This is the last turning part of a welding robot, with the torch on its front and the torch cable through its middle. Depths are measured back from the front face.

- Cable way: 35 mm or more, clear right through.
- Torch mount: pilot 45 across and 3 long, six M4 screws on a 52 circle that reach 6 mm in, and a 4 mm pin at 26 from the axis, midway between two screws.
- Lip seal 60 × 72 × 7, at 3 to 10.
- Crossed roller bearing 50 × 66 × 8, at 18 to 26. It carries the flange.
- Gear wheel, bore 49, at 26 to 44. It has no key.
- Lip seal 45 × 62 × 8, at 48 to 56.
- Torque peaks at 12 N m, speed at 610°/s. The load is 3 kg, 100 mm in front.
- 1,000 a year.

Wheel and bearing go on from the rear, so the outside steps up toward the front: 45 for the rear seal, 49 for the wheel, 50 for the bearing, 60 for the front seal. A shoulder 18 behind the face stops the bearing. The bore is 40, which leaves only 2.5 mm of wall at the rear. With that wall, and with seals rubbing on it, the part is steel: C45, turned from hollow bar and then ground on its seats. As it comes, at about 200 HB, C45 is too soft under the seals: a lip seal wants 45 HRC or more, or grit in the lip wears a groove and lets the grease out. So both seal tracks, 45 and 60 across, are induction hardened to at least 45 HRC, about 1 mm deep, before the front holes are drilled and the tracks and seats are ground. The front holes come within 2 mm of the 60 track, so at that depth they are still cut in soft steel. The thin rear wall may harden deeper, but behind the wheel it carries only the seal.

The wheel's seat is 0.04 over 49. That press fit carries the 12 N m, and a keyway would cut deep into the wall. The bearing seat is 0.015 over 50, so the ring can't creep.

The front has a 45 pilot recess 4 deep, six M4 threads 8 deep and a reamed hole for the pin. They stand in the 60 mm rim, which is 17 long.

CAD program (build123d, mm):

```python
"""Tool flange."""

import math
from dataclasses import dataclass
from build123d import *

X, Y, Z = Vector(1, 0, 0), Vector(0, 1, 0), Vector(0, 0, 1)


def ring(count, circle, start=0, centre=(0, 0)):
    return [polar(circle / 2, start + 360 * k / count, centre) for k in range(count)]


def polar(radius, angle, centre=(0, 0)):
    return centre[0] + radius * math.cos(math.radians(angle)), centre[1] + radius * math.sin(math.radians(angle))


def at_z(z, spots):
    return [Vector(x, y, z) for x, y in spots]


def facing(origin, way, x_dir=None):
    """A place whose z points along way."""
    return Plane(Vector(origin), x_dir or (Y if abs(way.X) > 0.9 else X), way).location


SHOULDER_X, SHOULDER_Z = 150, 505
LOWER_ARM, ELBOW_RISE, UPPER_ARM = 760, 200, 970
WRIST_LENGTH, WRIST_OFFSET = 200, 30
SHOULDER_ANGLE, ELBOW_ANGLE, ROLL_ANGLE, BEND_ANGLE = -42, -4, -6, -8
BASE = HEAD = Location()
LOWER = HEAD * Pos(SHOULDER_X, 0, SHOULDER_Z) * Rot(0, SHOULDER_ANGLE - 90, 0)
ELBOW = LOWER * Pos(LOWER_ARM, 0, 0) * Rot(0, 90 - ELBOW_ANGLE, 0)
TUBE = ELBOW * Pos(0, 0, ELBOW_RISE) * Rot(ROLL_ANGLE, 0, 0)
FORK = TUBE * Pos(UPPER_ARM, 0, 0)
WRIST = FORK * Rot(0, 90 - BEND_ANGLE, 0)
TWIST_AXIS = facing((0, 0, WRIST_OFFSET), X)
TOOL = WRIST * TWIST_AXIS * Pos(0, 0, WRIST_LENGTH)
LEAD_IN = 0.5
PRESS = 0.04  # on a ground seat that is pressed in; twice that on a turned one, half on a small one
METRIC = {3: (0.5, 5.5, 2.5, 3.4, 6.5, 2.5), 4: (0.7, 7, 3, 4.5, 8, 3.3), 5: (0.8, 8.5, 4, 5.5, 10, 4.2), 6: (1, 10, 5, 6.6, 11, 5),
          8: (1.25, 13, 6, 9, 15, 6.8), 10: (1.5, 16, 8, 11, 18, 8.5), 12: (1.75, 18, 10, 13.5, 20, 10.2)}
WASHERS = {4: (4.3, 9, 0.8), 5: (5.3, 10, 1), 6: (6.4, 18, 1.6), 8: (8.4, 16, 1.6), 10: (10.5, 20, 2)}  # ISO 7089, for M6 ISO 7093: bore, outside, thickness
REAMING, PIN_FLOOR = 0.2, 1.5  # the drill before a reamer is so much smaller, and goes so much deeper
FLANGE_BEARING = (50, 66, 8)
WRIST_SEAL = (45, 62, 8)
FLANGE_SEAL = (60, 72, 7)  # the tracks of both seals are induction hardened to 45 HRC or more, about 1 deep, then ground
BARREL_FACE = 168
CABLE_BORE = 40
TWIST_GEAR_X = 156
CAP_THICK = 15.8
RETAINER_SPIGOT = 2
NIP = 0.2
FLANGE_PILOT, FLANGE_CIRCLE = 45, 52  # tool flange: 45 H7 and six M4
MOUNT_LENGTH = 58
INSULATING_FLANGE = (84, 50, 15)
WRIST_SEAL_X = TWIST_GEAR_X - 4 - WRIST_SEAL[2]


@dataclass(frozen=True, eq=False)
class Screws:
    """Screws at spots on a joint face of a link; they hold what is grip thick, with their heads toward way."""
    link: Location
    spots: list
    way: Vector
    size: int
    length: float
    grip: float
    through: float = 0  # the thickness of a wall that is tapped right through
    washer: bool = False
    painted: bool = False

    pitch = property(lambda self: METRIC[self.size][0])
    clearance = property(lambda self: METRIC[self.size][3])
    counterbore = property(lambda self: WASHERS[self.size][1] + 1 if self.washer else METRIC[self.size][4])
    stack = property(lambda self: self.grip + (WASHERS[self.size][2] if self.washer else 0))
    tap_drill = property(lambda self: METRIC[self.size][5])
    thread_depth = property(lambda self: self.through or math.ceil(self.length - self.stack + 1.5 * self.pitch))
    drill_depth = property(lambda self: math.ceil(self.thread_depth + 2 * self.pitch))
    heads = property(lambda self: [spot + self.way * self.grip for spot in self.spots])
    kind = property(lambda self: f"M{self.size}x{self.length}" + " painted" * self.painted)


@dataclass(frozen=True, eq=False)
class Dowels:
    """ISO 2338 pins at spots on a joint face: pressed into the piece behind it, and half their length proud toward way."""
    link: Location
    spots: list
    way: Vector
    size: int = 4
    length: int = 10

    depth = property(lambda self: self.length / 2 + 0.5)
    places = property(lambda self: [self.link * facing(spot - self.way * self.length / 2, self.way) for spot in self.spots])


RETAINER_X = BARREL_FACE + CAP_THICK + NIP
SENSOR_Z = MOUNT_LENGTH + INSULATING_FLANGE[2]
MOUNT_SCREWS = Screws(TOOL, at_z(0, ring(6, FLANGE_CIRCLE)), Z, 4, 16, 10)
FLANGE_DOWEL, MOUNT_DOWEL, SENSOR_DOWEL = [Dowels(TOOL, at_z(z, [polar(*spot)]), Z) for z, spot in ((0, (FLANGE_CIRCLE / 2, 90)), (MOUNT_LENGTH, (36, 22.5)), (SENSOR_Z, (33, 202.5)))]
FLANGE_SHOULDER = RETAINER_X - RETAINER_SPIGOT
FLANGE_BEARING_X = FLANGE_SHOULDER - FLANGE_BEARING[2]
WHEEL_SEAT, FLANGE_JOURNAL = 49, FLANGE_BEARING[0] + 0.015  # m5
TOOL_FLANGE_PROFILE = [(d, x - WRIST_LENGTH, *edge) for d, x, *edge in [
    (CABLE_BORE, WRIST_SEAL_X - 2, -1), (WRIST_SEAL[0], WRIST_SEAL_X - 2, -1), (WRIST_SEAL[0], TWIST_GEAR_X), (WHEEL_SEAT + PRESS, TWIST_GEAR_X, -LEAD_IN), (WHEEL_SEAT + PRESS, FLANGE_BEARING_X),
    (FLANGE_JOURNAL, FLANGE_BEARING_X + 1), (FLANGE_JOURNAL, FLANGE_SHOULDER),
    (55, FLANGE_SHOULDER), (55, FLANGE_SHOULDER + 1), (FLANGE_SEAL[0], FLANGE_SHOULDER + 1, -LEAD_IN), (FLANGE_SEAL[0], WRIST_LENGTH, -1), (FLANGE_PILOT, WRIST_LENGTH, -0.3),
    (FLANGE_PILOT, WRIST_LENGTH - 4), (CABLE_BORE, WRIST_LENGTH - 4)]]


def closed(bends):
    """The face inside arcs (start, middle, end), chamfers (start, end) and corners, joined by lines."""
    edges = []
    for bend, following in zip(bends, bends[1:] + bends[:1]):
        if len(bend) > 1:
            edges.append((Edge.make_three_point_arc if len(bend) == 3 else Edge.make_line)(*bend))
        if (following[0] - bend[-1]).length > 1e-6:
            edges.append(Edge.make_line(bend[-1], following[0]))
    return Face(Wire(edges))


def outline(corners):
    """A polygon through (u, v, size): a positive size rounds that corner, a negative one chamfers it."""
    points, bends = [Vector(*c[:2]) for c in corners], []
    for k, corner in enumerate(corners):
        here, size = points[k], corner[2] if len(corner) > 2 else 0
        back, on = (points[k - 1] - here).normalized(), (points[(k + 1) % len(points)] - here).normalized()
        if size > 0:
            half = math.radians(back.get_angle(on)) / 2
            reach = size / math.tan(half)
            bends.append((here + back * reach, here + (back + on).normalized() * (size / math.sin(half) - size), here + on * reach))
        else:
            bends.append((here - back * size, here - on * size) if size else (here,))
    return closed(bends)


def half_section(profile):
    return outline([(d / 2, *rest) for d, *rest in profile])


def spin(profile, axis=Location(), mode=Mode.ADD):
    """Revolves corners (diameter, height, size) about the z of axis."""
    revolve(axis * Plane.XZ.location * half_section(profile), axis.z_axis, mode=mode)


def drill(spots, way, diameter, depth):
    """Holes that start at spots, on faces that look along way."""
    with Locations(*[facing(spot, way) for spot in spots]):
        Cylinder(diameter / 2, depth, align=(Align.CENTER, Align.CENTER, Align.MAX), mode=Mode.SUBTRACT)


def tap(*patterns):
    for screws in patterns:
        drill(screws.spots, screws.way, screws.size, screws.thread_depth)
        drill(screws.spots, screws.way, screws.tap_drill, screws.drill_depth)


def ream(spots, way, diameter, depth):
    """Blind holes for pins."""
    drill(spots, way, diameter, depth)
    drill(spots, way, diameter - REAMING, depth + PIN_FLOOR)


def dowel_holes(dowels, side=1):
    """In the piece that keeps the pins, or with side -1 in the one that is put over them."""
    ream(dowels.spots, dowels.way * side, dowels.size, dowels.depth)


with BuildPart() as flange:
    spin(TOOL_FLANGE_PROFILE)
    tap(MOUNT_SCREWS)
    dowel_holes(FLANGE_DOWEL)

result = flange.part
```
